Two swing arms of a vehicle lift hang on one cross-piece at the front of the carriage. Datum: centre of the cross-piece; x away from the carriage, y along it, z up, in mm.
- Carriage: 130 square tube, its front face at x -50.
- Arm pins vertical at y ±255, each in a bush of 63 outside diameter. The arms' forks leave z -62 to 61.5.
- Lock plungers at y ±141: 24 diameter in the upper part, 14 at the bottom, sliding vertically.
- Fixed lock guide pins, 20 diameter, at y ±81.
- Swing-stop screws M10 from below at y ±197.
- Each arm brings 16.6 kN down and up to 25.9 kN·m, in any direction from straight ahead to sideways.
- Wet floor below.
- Needed: 800 a year.

An arm pointing straight ahead twists the cross-piece, so it should be a closed section. I use rectangular tube of S355, 100 × 120 mm with a 12 mm wall, sawn to 620 mm. The twist gives 25.9 kN·m / (2 × 88 × 108 × 12) = 114 MPa of shear, before the holes. An 8 mm wall would see 157 MPa and leave little for the hole edges.

The 120 mm height fits the arms' forks, and its two walls hold each bush at top and bottom. The bush holes are 63.3 mm with 5 mm bevels, so the welds can be dressed flush where the arms sweep over them.

The plunger holes are stepped: 24.5 mm in the upper wall, 14.5 mm in the lower, so both walls guide. The guide pins pass through both walls in 20.3 mm holes. The stop screws are tapped into the lower wall only, whose 12 mm suits an M10 thread. After drilling, the tube is welded and painted with its bores masked.

The part in FreeCAD (millimetres):

```python
"""Arm support."""

import FreeCAD as App
import Part
from FreeCAD import Vector

SLIP = 0.3
SUPPORT = (100, 120)
SUPPORT_T = 12
SUPPORT_R = 15
SUPPORT_L = 620
PIN_Y = 255
BUSH_D = 63
BEVEL = 5
STOP_R = 58
LOCK_R = 114
LOCK_PLAY = 0.5
LOCK_GUIDE_R = 174
LOCK_GUIDE_D = 20
PLUNGER_D = 24
PLUNGER_TAIL = 14


def round_bar(width, height, r, length):
    bar = Part.makeBox(
        width, length, height, Vector(-width / 2, -length / 2, -height / 2)
    )
    long_edges = [
        e for e in bar.Edges
        if abs(e.Vertexes[0].Y - e.Vertexes[1].Y) > length / 2
    ]
    return bar.makeFillet(r, long_edges)


def box_tube(size, wall, r, length):
    outer = round_bar(size[0], size[1], r, length)
    inner = round_bar(size[0] - 2 * wall, size[1] - 2 * wall, r - wall, length)
    return outer.cut(inner)


# pin bore, bevelled at both outer faces
bore_r = (BUSH_D + SLIP) / 2
half = SUPPORT[1] / 2
pin_bore = Part.makeCylinder(
    bore_r, 2 * (half - BEVEL), Vector(0, 0, -half + BEVEL)
).multiFuse([
    Part.makeCone(bore_r + BEVEL, bore_r, BEVEL, Vector(0, 0, -half)),
    Part.makeCone(bore_r, bore_r + BEVEL, BEVEL, Vector(0, 0, half - BEVEL)),
])

result = box_tube(SUPPORT, SUPPORT_T, SUPPORT_R, SUPPORT_L)
for end in (1, -1):
    result = result.cut(pin_bore.translated(Vector(0, end * PIN_Y, 0)))

for end in (1, -1):
    lock_y = end * (PIN_Y - LOCK_R)
    guide_y = end * (PIN_Y - LOCK_GUIDE_R)
    stop_y = end * (PIN_Y - STOP_R)

    # plunger: full diameter in the top wall, tail through the bottom wall
    result = result.cut(Part.makeCylinder(
        (PLUNGER_D + LOCK_PLAY) / 2, SUPPORT_T, Vector(0, lock_y, half - SUPPORT_T)
    ))
    result = result.cut(Part.makeCylinder(
        (PLUNGER_TAIL + LOCK_PLAY) / 2, SUPPORT[1], Vector(0, lock_y, -half)
    ))
    # lock guide, through both walls
    result = result.cut(Part.makeCylinder(
        (LOCK_GUIDE_D + SLIP) / 2, SUPPORT[1], Vector(0, guide_y, -half)
    ))
    # stop, bottom wall only
    result = result.cut(Part.makeCylinder(
        10 / 2, SUPPORT_T, Vector(0, stop_y, -half)
    ))

Part.show(result)
```
